Two lamps shine through the face of a toy robot. This clear cover closes the opening in the head and must stand knocks when the toy falls on its face. Annual need: 100,000.

Heights run forward from the head's seam; other positions are from the opening's centre.
- Opening: a squarish oval through the head's 1.6 mm wall, widening slightly toward the front; carried back to height 8 it would be 54.2 × 25.4 mm.
- The head's face is domed, 21 high at the middle.
- Two screw bosses in the head end at 10.5, 15.8 above and 15.9 below the centre. Screws of 2.3 mm come from behind and also hold a lamp reflector.
- Reflector: 51 × 22 mm, its front at 13.8, its own lugs ending at 9.2.
- No screw may show from the front.

The cover must be clear and take a fall, so it is polycarbonate; clear acrylic would crack more easily.

It is a shallow cap, 54 × 25.2 mm at its foot, that enters the opening from behind. The head's wall surrounds it only farther forward, from about 3 mm beyond the foot at the ends and 9 mm above and below. Toward the front the cap narrows and the opening widens, so the gap that shows is about 0.3 mm at the ends and 0.5 mm above and below. Its front is part of a sphere of 72 mm radius that peaks at 21.2, just proud of the head's dome. The face is 1.5 mm thick and evenly curved, so the lamps show without a bright edge. The side walls are 1.3 mm, which leaves 0.2 mm round the reflector.

Two lugs, 1.3 mm thick, fill the space between the reflector's lugs and the head's bosses. One pair of screws clamps both pieces, outside the opening, where the head hides them.

The mould is gated on the upper lug, where the head covers the mark and flow lines stay away from the clear front.

The part in build123d (millimetres):

```python
"""Visor. x runs across, y up and z forward from the head's seam; the opening's centre lies at y = -1.2."""

import math
from build123d import *

WALL = 1.5
DRAFT = 0.6
CLEAR = 2.5
EYE_V = -1.2
VISOR_X = 27
VISOR_HALF = 12.6
VISOR_R = 72
VISOR_TOP = 21.2
VISOR_SEAT = 10.5
VISOR_SCREWS = [(0, 14.6), (0, -17.1)]


def polar(r, angle, about=(0, 0)):
    return about[0] + r * math.cos(math.radians(angle)), about[1] + r * math.sin(math.radians(angle))


def outline(corners, inset=0.0):
    """A face through corners (u, v) or (u, v, radius), anticlockwise, with its edges moved in by inset (one number, or one for each edge)."""
    count = len(corners)
    moves = inset if isinstance(inset, (list, tuple)) else [inset] * count
    points = [Vector(*c[:2]) for c in corners]
    ways = [(points[(k + 1) % count] - points[k]).normalized() for k in range(count)]
    ends = []
    for k, corner in enumerate(corners):
        a, b = ways[k - 1], ways[k]
        sine = a.cross(b).Z
        point = points[k] + (b * moves[k - 1] - a * moves[k]) / sine
        radius = max(corner[2] - math.copysign(min(moves[k - 1], moves[k]), sine) * (min(moves[k - 1], moves[k]) > 0), 0.4) if corner[2:] and corner[2] else 0
        half = math.acos(a.dot(b)) / 2
        middle = point + (b - a).normalized() * radius * (1 / math.cos(half) - 1)
        ends.append((point - a * radius * math.tan(half), middle, point + b * radius * math.tan(half), radius))
    edges = []
    for k, (first, middle, last, radius) in enumerate(ends):
        edges += [Edge.make_three_point_arc(first, middle, last)] if radius else []
        edges.append(Edge.make_line(last, ends[(k + 1) % count][0]))
    return Face(Wire(edges))


def rect(u0, u1, v0, v1, radius=0):
    return outline([(u0, v0, radius), (u1, v0, radius), (u1, v1, radius), (u0, v1, radius)])


def disc(d, at=(0, 0)):
    return Pos(*at) * Face(Wire.make_circle(d / 2))


def oval(half_u, half_v, power, v=0):
    """Between an ellipse (power 2) and a rectangle."""
    turns = [polar(1, k * 7.5 - 90) for k in range(48)]
    reach = [(abs(c) ** power + abs(s) ** power) ** (-1 / power) for c, s in turns]
    return Face(Wire([Edge.make_spline([(half_u * c * r, v + half_v * s * r) for (c, s), r in zip(turns, reach)], periodic=True)]))


def prism(face, w0, w1, lean=DRAFT):
    """The face extruded from w0 to w1, narrowing by the draft."""
    solid = Solid.extrude(Pos(0, 0, w0) * face, (0, 0, w1 - w0))
    walls = [f for f in solid.faces() if abs(f.normal_at().Z) < 0.5]
    return solid.draft(walls, Plane((0, 0, w0), z_dir=(0, 0, w1 - w0)), lean) if lean else solid


def lofted(*levels, ruled=True):
    """Through faces at heights: (w, face), (w, face), ..."""
    return Solid.make_loft([Pos(0, 0, w) * face.outer_wire() for w, face in levels], ruled)


def taper(length):
    return abs(length) * math.tan(math.radians(DRAFT))


def rounds(spots, d, w0, w1):
    """Short seats, without draft."""
    return [prism(disc(d, at), w0, w1, 0) for at in spots]


def cut(*shapes):
    for shape in shapes:
        add(shape, mode=Mode.SUBTRACT)


def visor_outline(inset):
    return oval(VISOR_X - inset, VISOR_HALF - inset, 2.9, EYE_V)


def visor_prism(inset, start, end):
    return lofted((start, visor_outline(inset)), (end, visor_outline(inset + 1.3 * taper(end - start))))


def visor_lugs(start, end, lean, inset=1.2):
    return [prism(rect(-3, 3, *sorted((v + math.copysign(2.4, v), EYE_V + math.copysign(VISOR_HALF - inset, v))), 1.2), start, end, lean) for _, v in VISOR_SCREWS]


ball = lambda inset: Pos(0, -1, VISOR_TOP - VISOR_R) * Rot(90, 0, 0) * Rot(0, 0, -90) * Solid.make_sphere(VISOR_R - inset)
foot = VISOR_SEAT - 1.3
with BuildPart() as part:
    add(visor_prism(0, foot, 24) & ball(0))
    add(visor_lugs(foot, VISOR_SEAT, 2))
    cut(visor_prism(1.3, foot - 1, 24) & ball(WALL), rounds(VISOR_SCREWS, CLEAR, 0, VISOR_SEAT + 0.1))

result = part.part
```
